A scrubbing robot throws screws, crumbs and wet grit over its rear roller into a removable tray. Cleaners empty it every day. Datum: the supporting ledge's upper face, the housing's rear inner wall, the centre line.

- Ledge: reaches 31 mm forward from the wall and 179.5 to each side.
- End plates, 3 mm thick, have inner faces at 184 each side. Each has a window 43 mm fore and aft, from the wall forward, and 45.8 high, from 0.4 below the ledge.
- Bristles reach to 47 mm ahead of the wall.
- Side hatches leave 240 mm to each side.
- Litter comes in from above, over the front edge.
- It must go in and out by hand from either side, stay put over sills, and let water drain.
- Wet, with detergent. 2,000 a year.

The tray passes through both windows, so it is a long open box: 41 × 45 mm in section and 402 long, with 1 mm of play fore and aft at each side. It holds about 0.6 L. PP resists detergent and bends without cracking, and at this volume a mould pays, because it forms box, catches and grips in one shot. Walls are 2 mm with 1 degree of draft.

The catch is a tongue at each end of the floor, 12 mm wide and 22 long, freed by slits. Its 1.6 mm ramp drops into the gap between the ledge's end and the end plate. Pressed flat at the ramp's crest, 19.6 mm from its root, the tongue strains 1.5 × 2 × 1.6/19.6² = 1.2%, which PP stands every day. Ramps on both flanks let a plain pull release it.

Each end has a tab with an 18 mm finger hole, tapered so that it finds the far window. Fifteen 3 mm holes drain the floor just ahead of the ledge.

CAD program (FreeCAD, mm):

```python
"""Debris tray, drawn where it sits in the robot: the housing's rear inner wall is at x = -100 with forward toward -x, the ledge's upper face at z = 58, the centre line at y = 0."""

import math
import FreeCAD as App
import Part
from FreeCAD import Vector

PLATE_T = 3
SHEET_T = 2
HOOD_X = (-288, -98)
HOOD_HALF = 184
HOOD_LOW_Z = 56
LEDGE_X = -131
END_Y = HOOD_HALF + PLATE_T
BIN_X, BIN_Z, BIN_HALF = (-142, HOOD_X[1] - 3), (HOOD_LOW_Z + SHEET_T, 103), END_Y + 14
BIN_TAB = 26
BIN_TONGUE = (12, 22, 1.5)
Z = Vector(0, 0, 1)
SIDES = (-1, 1)


def prism(corners, way):
    """A polygon through the corners, extruded along a vector."""
    return Part.Face(Part.makePolygon(corners + corners[:1])).extrude(way)


def block(xs, ys, zs):
    (x0, x1), (y0, y1), (z0, z1) = sorted(xs), sorted(ys), sorted(zs)
    return Part.makeBox(x1 - x0, y1 - y0, z1 - z0, Vector(x0, y0, z0))


def rounded_rectangle(xs, ys, z, r):
    """A closed wire at height z, counterclockwise from the right side's upper end."""
    (x0, x1), (y0, y1) = xs, ys
    centres = ((x1 - r, y1 - r), (x0 + r, y1 - r), (x0 + r, y0 + r), (x1 - r, y0 + r))
    arcs = [
        Part.ArcOfCircle(Part.Circle(Vector(cx, cy, z), Z, r), k * math.pi / 2, (k + 1) * math.pi / 2).toShape()
        for k, (cx, cy) in enumerate(centres)
    ]
    edges = []
    for k, arc in enumerate(arcs):
        following = arcs[(k + 1) % 4]
        edges += [arc, Part.makeLine(arc.valueAt(arc.LastParameter), following.valueAt(following.FirstParameter))]
    return Part.Wire(edges)


def bin_body(inset):
    (x0, x1), (low, high) = BIN_X, BIN_Z
    sections = [
        rounded_rectangle((x0 + less, x1 - less), (less - BIN_HALF, BIN_HALF - less), z, 5 - less)
        for z, less in ((low + inset, inset + 0.8), (high + inset, inset))
    ]
    return Part.makeLoft(sections, True, True)


(x0, x1), (low, high) = BIN_X, BIN_Z
tray = bin_body(0).cut(bin_body(2))
x, (wide, long, slit) = (x0 + x1) / 2, BIN_TONGUE
ramp = ((-0.4, 0), (1.2, 1.6), (2.4, 1.6), (4.4, 0))
for side in SIDES:
    # A spring tongue in the floor clicks in behind each end plate
    root, tip = side * (HOOD_HALF - long), side * (HOOD_HALF - ramp[0][0])
    slot = block((x - wide / 2 - slit, x + wide / 2 + slit), (root, tip + side * slit), (low, low + 2))
    tray = tray.cut(slot.cut(block((x - wide / 2, x + wide / 2), (root, tip), (low, low + 2))))
    catch = prism([Vector(x - wide / 2, side * (HOOD_HALF - u), low - v) for u, v in ramp], Vector(wide, 0, 0))
    tray = tray.fuse(catch).removeSplitter()
    # A pull tab with a finger hole; its taper leads the tray into the far window
    end = BIN_HALF + BIN_TAB
    outline = ((-15, BIN_HALF - 1.5), (15, BIN_HALF - 1.5), (11, end), (-11, end))
    tab = prism([Vector(x + u, side * v, high - 2) for u, v in outline], Vector(0, 0, 2))
    corners = [e for e in tab.Edges if e.BoundBox.ZLength > 1 and abs(e.CenterOfMass.y - side * end) < 0.01]
    tab = tab.makeFillet(9, corners)
    tray = tray.fuse(tab).removeSplitter()
    tray = tray.cut(Part.makeCylinder(18 / 2, 2, Vector(x, side * (BIN_HALF + 12), high - 2)))
tray = tray.cut([Part.makeCylinder(3 / 2, 2, Vector(LEDGE_X - 4, y, low)) for y in range(-140, 141, 20)])

result = tray.removeSplitter()
Part.show(result)
```
